Design the hollow link between a robot's elbow and its wrist gearbox, 2,000 a year. All lengths run forward from the elbow's joint face, which has a Ø190 bore 12 mm deep, twelve M12 threads on Ø230, an O-ring of 200 mm bore and a Ø10 locating pin, which stands out 10 mm, 115 mm straight below the axis and midway between two threads. At 700 mm sits the gearbox: spigot Ø160 x 14, twelve M8 screws on Ø193. It loads that face with 2.3 kN downward, 970 N·m of bending and up to 2,450 N·m of twist. A Ø60 shaft turns inside. Its drive wheel needs two bearings held here, Ø105 at −50 to −34 mm and Ø100 at −10 to 6 mm, and a Ø95 lip seal at 650 to 660 mm keeps the gearbox's grease in. That grease enters through an M6 port in this part, plugged flush, and a Ø6 gauge hole on top, 8 mm deep, helps to set the gearbox's joint to zero. Three hose holders, 70 x 26 mm, sit on top at 170, 330 and 490 mm, 88 mm off the axis, each on two M6 screws 44 mm apart. Every kilogram here loads the joints behind.

Weight decides the material: A356, sand cast over one core and turned at both ends. It goes out for T6, but I count on as-cast strength.

The middle is a plain tube, Ø140 outside and Ø120 inside, because twist and bending come from any side as the arm moves. At its rear end bending reaches 970 + 2,300 × 0.62 = 2,400 N·m, which gives 19 MPa; the peak twist adds 10 MPa of shear.

A Ø260 flange, 20 mm thick, bolts to the elbow, with washers because the M12 heads would dent aluminium. Ahead of it the skin tapers into the tube. Behind it a collar reaches 50 mm into the gear case and holds the rear bearing. The front one sits inside the spigot and flange, so both seats are turned in line with the spigot.

At the front the tube flares to Ø218 for the gearbox screws. An inner wall just behind carries the lip seal. Three cast pads, milled flat, take the hose holders.

The part in build123d (millimetres):

```python
"""Forearm: z = 0 on the elbow's joint face, +Z runs forward and +Y up. J4 is the gearbox's joint."""

import math
from collections import namedtuple
from functools import cache
from build123d import *

STOCK = 4  # left on castings for machining
BLEND = 6
PLAY = 0.04
LEAD = 0.8  # lead-in chamfer
SEAT_EASE = 0.02  # within H7, on the seats of motors, reducers and sliding bearing rings
Screw = namedtuple("Screw", "pitch core clear head key sink")
METRIC = {3: Screw(0.5, 2.5, 3.4, 5.5, 2.5, 6.5), 4: Screw(0.7, 3.3, 4.5, 7, 3, 8), 5: Screw(0.8, 4.2, 5.5, 8.5, 4, 10), 6: Screw(1, 5, 6.6, 10, 5, 11), 8: Screw(1.25, 6.8, 9, 13, 6, 15),
          10: Screw(1.5, 8.5, 11, 16, 8, 18), 12: Screw(1.75, 10.2, 13.5, 18, 10, 20), 16: Screw(2, 14, 17.5, 24, 14, 26), 20: Screw(2.5, 17.5, 22, 30, 17, 33), 24: Screw(3, 21, 25, 36, 19, 40)}
PLAIN_WASHER = {10: (10.5, 20, 2), 12: (13, 24, 2.5)}  # ISO 7089
Bolts = namedtuple("Bolts", "m length grip spots")  # the heads bear at grip above the joint face
Cut = namedtuple("Cut", "kind name on d depth spots above cored")  # a machined feature, from above its plane to depth below it
CENTRE = ((0, 0),)
WAYS = {"+X": (1, 0, 0), "-X": (-1, 0, 0), "+Y": (0, 1, 0), "-Y": (0, -1, 0), "+Z": (0, 0, 1), "-Z": (0, 0, -1)}


def facing(way, x=0, y=0, z=0):
    """The plane through a point that looks along an axis; its x runs along X, or along Y if it looks along X."""
    return Plane((x, y, z), x_dir=WAYS["+Y" if "X" in way else "+X"], z_dir=WAYS[way])


def polar(radius, angle):
    return radius * math.cos(math.radians(angle)), radius * math.sin(math.radians(angle))


def circle_of(d, count, first=0):
    return [polar(d / 2, first + 360 * k / count) for k in range(count)]


def clusters(d, count, step, first=90):
    """Three arcs of holes, which lie between a reducer's three crankshafts."""
    return [polar(d / 2, first + 120 * k + step * (i - (count - 1) / 2)) for k in range(3) for i in range(count)]


def corners_of(w, h, corner=0, x=0, y=0):
    return [(x + i * w / 2, y + j * h / 2, corner)[:3 if corner else 2] for i, j in ((-1, -1), (1, -1), (1, 1), (-1, 1))]


def faced(name, on, d, cored=0, above=STOCK + 2):
    """An open face: round, or (length, width)."""
    return [Cut("face", name, on, d, 0, CENTRE, above, cored)]


def drilled(name, on, spots, d, depth):
    return [Cut("drill", name, on, d, depth, spots, 0, 0)]


def reamed(name, on, spots, d, depth):
    return [Cut("ream", name, on, d, depth, spots, 0, 0)]


def threaded(name, on, spots, m, depth):
    return [Cut("tap", name, on, m, depth, spots, 0, 0)]


def tapped(name, on, bolts):
    """The threads under a joint face."""
    return threaded(name, on, bolts.spots, bolts.m, math.ceil(bolts.length - bolts.grip + 2 * METRIC[bolts.m].pitch))


def grease_way(on, spot, wall):
    """A drilling into a grease room, tapped for a nipple or a plug."""
    return drilled("grease port", on, [spot], METRIC[PORT].core, wall) + threaded("grease port", on, [spot], PORT, 12)


def zero_holes(*planes):
    """Each joint has one on either side. A gauge with two pins enters both only where the axis stands at zero"""
    return [cut for on in planes for cut in reamed("zero hole", on, CENTRE, 6, 8)]


def housing(size):
    return (BEARINGS[size][1] + (-TIGHT if size in INNER_SLIDES else SEAT_EASE)) / 2


BEARINGS = {"6915": (75, 105, 16), "6914": (70, 100, 16), "6910": (50, 72, 12), "6906": (30, 47, 9), "6806": (30, 42, 7), "6805": (25, 37, 7), "6004": (20, 42, 12), "6812": (60, 78, 10), "6201": (12, 32, 10), "6830": (150, 190, 20), "NA4906": (30, 47, 17)}
TIGHT = 0.011  # k5 or N7: one ring of each bearing is pressed on the bench, and the other slides into its place
INNER_SLIDES = ("6812", "6201", "NA4906")
LIP_SEALS = {"Pipe": (100, 120, 12), "Forearm": (75, 95, 10), "Sun": (36, 52, 7), "Adapter": (48, 65, 10), "Mitre": (28, 40, 7), "Tilt": (60, 72, 8)}  # DIN 3760
PORT = 6  # thread of the grease nipples and outlet plugs
GROOVE_W = 4
DOWEL = 10
Reducer = namedtuple("Reducer", "flange flange_t body body_t spigot spigot_t carrier face bore ratio dowel case_bolts out_bolts")
R4 = Reducer(216, 24, 178, 43, 160, 14, 146, 50, 66, 39, (0, -59), Bolts(8, 45, 24, circle_of(193, 12, 15)), Bolts(10, 25, 11, clusters(118, 3, 24)))
GEAR_CASE_MOUTH = 190
FOREARM_FLANGE_T = 20
FOREARM_BOLTS, FOREARM_DOWEL = Bolts(12, 45, FOREARM_FLANGE_T + PLAIN_WASHER[12][2], circle_of(230, 12, 15)), (0, -115)
FOREARM_LENGTH, TUBE_R = 700, 70
COLLAR_R, COLLAR_END, FRONT_FLANGE_R = 59, -50, 109  # the collar carries the J4 wheel's rear bearing
FOREARM_SEAL_Z = 650  # a wall with a lip seal shuts the J4 reducer's grease off from the tube
FOREARM_SKIN = [(0, COLLAR_END - 6), (44, COLLAR_END - 6), (COLLAR_R + 3, COLLAR_END - 4), (COLLAR_R + 3, -15), (99, -11.6), (99, -5), (130, -1.6, -3), (130, 21.5, -3), (100, 25, -10), (88, 44, -20), (77, 58, -10), (77, 76, -4),
                (TUBE_R, 82, -6), (TUBE_R, 636, -25), (FRONT_FLANGE_R, 666, -8), (FRONT_FLANGE_R, FOREARM_LENGTH + 1.6), (70, FOREARM_LENGTH + 5.5), (0, FOREARM_LENGTH + 5.5)]
FOREARM_ROOM = [(0, COLLAR_END - 20), (45, COLLAR_END - 20), (45, 20, -10), (60, 60, -30), (60, FOREARM_SEAL_Z - 10, -8), (41, FOREARM_SEAL_Z - 6), (41, FOREARM_SEAL_Z + 11),
                (76, FOREARM_SEAL_Z + 13, -12), (76, FOREARM_LENGTH + 20), (0, FOREARM_LENGTH + 20)]
HOLDER_Z, HOLDER_PAD = (170, 330, 490), 88
HOLDER_H = 22
HOLDER_ON = [facing("+Y", 0, HOLDER_PAD, z) for z in HOLDER_Z]
HOLDER_BOLTS = Bolts(6, 50, 2 * HOLDER_H - 6, [(-22, 0), (22, 0)])
SPIGOT_R, J4_SEAT_R, FOREARM_SEAL_R = (GEAR_CASE_MOUTH - PLAY) / 2, (R4.spigot + SEAT_EASE) / 2, LIP_SEALS["Forearm"][1] / 2
FOREARM_TURNING = [
    [(0, COLLAR_END - 10), (135, COLLAR_END - 10), (135, 0), (SPIGOT_R, 0), (SPIGOT_R, -10, LEAD), (COLLAR_R, -10), (COLLAR_R, COLLAR_END, LEAD),
     (housing("6915"), COLLAR_END, LEAD), (housing("6915"), -13), (housing("6914"), -10), (housing("6914"), 6), (0, 6)],
    [(102, FOREARM_FLANGE_T), (135, FOREARM_FLANGE_T), (135, 30), (102, 30)],
    [(0, FOREARM_SEAL_Z), (FOREARM_SEAL_R, FOREARM_SEAL_Z), (FOREARM_SEAL_R, FOREARM_SEAL_Z + 10), (FOREARM_SEAL_R + 3, FOREARM_SEAL_Z + 15), (FOREARM_SEAL_R + 3, FOREARM_LENGTH - R4.spigot_t - 1),
     (J4_SEAT_R, FOREARM_LENGTH - R4.spigot_t - 1), (J4_SEAT_R, FOREARM_LENGTH, LEAD), (115, FOREARM_LENGTH), (115, FOREARM_LENGTH + 10), (0, FOREARM_LENGTH + 10)],
]
FOREARM_PORT = (facing("-X", -FRONT_FLANGE_R, 0, FOREARM_LENGTH - 22), (0, 0), 35)  # J4 in; plugged flush, as the lines wind over it
FOREARM_CUTS = [
    *drilled("flange bolts", facing("-Z"), FOREARM_BOLTS.spots, METRIC[FOREARM_BOLTS.m].clear, FOREARM_FLANGE_T),
    *reamed("dowel", facing("-Z"), [(0, -FOREARM_DOWEL[1])], DOWEL, 12),
    *tapped("J4 case bolts", facing("+Z", z=FOREARM_LENGTH), R4.case_bolts),
    *grease_way(*FOREARM_PORT),
    *zero_holes(facing("+Y", 0, FRONT_FLANGE_R, FOREARM_LENGTH - 12)),
    *[cut for on in HOLDER_ON for cut in faced("holder pad", on, (76, 40)) + tapped("holder screws", on, HOLDER_BOLTS)],
]


def chamfered(corners):
    """An outline with its chamfers worked out as corners."""
    out = []
    for before, corner, after in zip([corners[-1], *corners], corners, [*corners[1:], corners[0]]):
        if len(corner) > 2 and corner[2] > 0:
            here = Vector(*corner[:2])
            out += [tuple(here + (Vector(*other[:2]) - here).normalized() * corner[2])[:2] for other in (before, after)]
        else:
            out.append(corner)
    return out


def outline(corners, on=Plane.XY):
    corners = chamfered(corners)
    if sum(a[0] * b[1] - a[1] * b[0] for a, b in zip(corners, corners[1:] + corners[:1])) < 0:
        corners = corners[::-1]
    with BuildSketch(on) as sketch:
        Polygon(*[corner[:2] for corner in corners], align=None)
        for x, y, radius in (corner for corner in corners if len(corner) > 2):
            fillet(sketch.vertices().sort_by_distance((x, y, 0))[0], -radius)
    return sketch.sketch


def discs(d, on=Plane.XY, spots=CENTRE):
    with BuildSketch(on) as sketch:
        with Locations(*spots):
            Circle(d / 2)
    return sketch.sketch


def turned(corners, on=Plane.XY, mode=Mode.ADD):
    """Revolves an outline of (radius, height) corners about the plane's normal."""
    return revolve(outline(corners, Plane(on.origin, x_dir=on.x_dir, z_dir=-on.y_dir)), Axis(on.origin, on.z_dir), mode=mode)


def ring(bore, d, low, high, edge=0):
    return [(r, z, edge) if edge and r else (r, z) for r, z in ((bore / 2, low), (d / 2, low), (d / 2, high), (bore / 2, high))]


def cutters(cut):
    """The room that a machined feature takes."""
    top = cut.on.offset(cut.above)
    if isinstance(cut.d, tuple):
        yield extrude(outline(corners_of(*cut.d), top), -cut.above, mode=Mode.PRIVATE)
    elif cut.kind == "groove":
        yield turned(ring(cut.d - GROOVE_W, cut.d + GROOVE_W, -cut.depth, 0), cut.on, Mode.PRIVATE)
    elif cut.kind in ("seat", "mouth"):
        yield turned([(0, -cut.depth), (cut.d / 2, -cut.depth), (cut.d / 2, -LEAD), (cut.d / 2 + LEAD, 0), (0, 0)], cut.on, Mode.PRIVATE)
    elif cut.kind == "spigot":
        yield turned([(cut.cored / 2, 0), (cut.d / 2, 0), (cut.d / 2, cut.above), (cut.cored / 2 - LEAD, cut.above), (cut.cored / 2, cut.above - LEAD)], cut.on, Mode.PRIVATE)
    elif cut.kind == "back":
        yield turned(ring(cut.cored, cut.d, -cut.depth, 0), cut.on, Mode.PRIVATE)
    else:
        yield extrude(discs(cut.d, top, cut.spots), -cut.above - cut.depth, mode=Mode.PRIVATE)
        if cut.kind == "tap":
            yield extrude(discs(METRIC[cut.d].core, top, cut.spots), -cut.depth - 3 * METRIC[cut.d].pitch, mode=Mode.PRIVATE)


def machine(cuts):
    """Takes the faces, seats and holes of a list off the piece."""
    add([room for cut in cuts for room in cutters(cut)], mode=Mode.SUBTRACT)


@cache
def forearm_skin():
    with BuildPart() as skin:
        turned(FOREARM_SKIN)
        for on in HOLDER_ON:
            extrude(outline(corners_of(68, 32, -12), on.offset(-32)), 35, taper=5)
            fillet(skin.edges(Select.NEW), BLEND)
    return skin.part


with BuildPart() as forearm:
    add(forearm_skin())
    for corners in (FOREARM_ROOM, *FOREARM_TURNING):
        turned(corners, mode=Mode.SUBTRACT)
    machine(FOREARM_CUTS)

result = forearm.part
```
